An aluminium piston runs in a honed and anodised 20 mm bore, and the two must never touch. Design the ring that keeps them apart. It lives in a groove 17.6 mm in diameter at the floor and 2.5 mm wide, between lands of 19.4 mm, and it has to be fitted over one of those lands by hand.

Separate guides carry the tool's side load, so the ring only centres the piston. It slides at up to 0.8 m/s on a film of grease in unoiled air, and may warm by 40 K. A separate seal holds the pressure. Yearly quantity: 5,000.

The load is small and the partner is a smooth anodised wall, so a slippery plastic will do. I mould the ring in acetal, which slides well with little grease and springs back after being opened.

It is 17.6 mm inside and 19.8 mm outside. That leaves 0.1 mm to the bore on each side, against 0.3 mm at the lands, so the plastic meets the wall first. The width is 2.3 mm in the 2.5 mm groove.

A closed ring could not pass the 19.4 mm land, so it is split. The split is 1.2 mm wide. Warming by 40 K lengthens the ring by about 0.26 mm, so its outside diameter grows by about 0.09 mm. That still leaves over 0.05 mm to the bore on each side, and should the ring ever touch all round, the gap can close before it jams. The gate is at the edge opposite the split, so the melt runs equally far both ways.

The part in OpenSCAD (millimetres):

```openscad
// Wear ring.

$fn = 96;

BORE = 20;
WEAR_GROOVE_D = 17.6;
WEAR_RING_D = 19.8;
WEAR_RING_W = 2.3;
WEAR_RING_SPLIT = 1.2;

module ring() {
    linear_extrude(WEAR_RING_W)
        difference() {
            circle(d = WEAR_RING_D);
            circle(d = WEAR_GROOVE_D);
            translate([-BORE / 2, 0])
                square([BORE / 2, WEAR_RING_SPLIT], center = true);
        }
}

ring();
```
